Two coils share each slot of a 200 V motor's stator, and where they belong to different phases they must not touch. After winding, a lane 1.6 mm wide remains between them. Measured from the motor's axis, the lined slot lips end at 16.6 mm, the coils begin at about 17.5 mm and the lined floor lies at 24.25 mm. The slot's mouth is 2 mm wide and should be shut so that no wire can reach the rotor. Over its end turns the winding is 33 mm long. The part goes in from one end, is then soaked in resin, and serves at up to 155 °C. With one in every slot, 600,000 are needed a year.

One piece can do both jobs if its section is a T: a web between the coils and a foot across the mouth. PPS-GF40 stands the temperature and is stiff enough to be pushed in from the end. At 600,000 a year a mould pays.

The web is 1 mm thick, so it has 0.3 mm on each side in the 1.6 mm lane. It reaches to 24.15 mm from the axis, 0.1 mm short of the lined floor. The foot is 2.6 mm wide and 0.8 mm thick. It lies just behind the lips and overlaps the 2 mm mouth by 0.3 mm on each side.

At 31 mm long it ends 1 mm inside the end turns at both ends. A 0.25 mm chamfer round the leading end helps it past the wires.

The model, in build123d:

```python
"""Phase separator. It slides into the needle's lane after winding: its web parts the two coils of a slot, and its foot shuts the slot's mouth."""

from build123d import *

SLOT_FLOOR = 24.5
LINER_T, LINER_PLAY = 0.25, 0.1
SEPARATOR_L, SEPARATOR_T, SEPARATOR_FROM, SEPARATOR_FOOT = 31, 1, 16.7, (0.8, 2.6)

with BuildPart() as part:
    with BuildSketch():
        with Locations((SEPARATOR_FROM, 0)):
            Rectangle(*SEPARATOR_FOOT, align=(Align.MIN, Align.CENTER))
            Rectangle(SLOT_FLOOR - LINER_T - LINER_PLAY - SEPARATOR_FROM, SEPARATOR_T, align=(Align.MIN, Align.CENTER))
    extrude(amount=SEPARATOR_L / 2, both=True)
    chamfer(part.faces().sort_by(Axis.Z)[-1].edges(), SEPARATOR_T / 4)

result = part.part
```
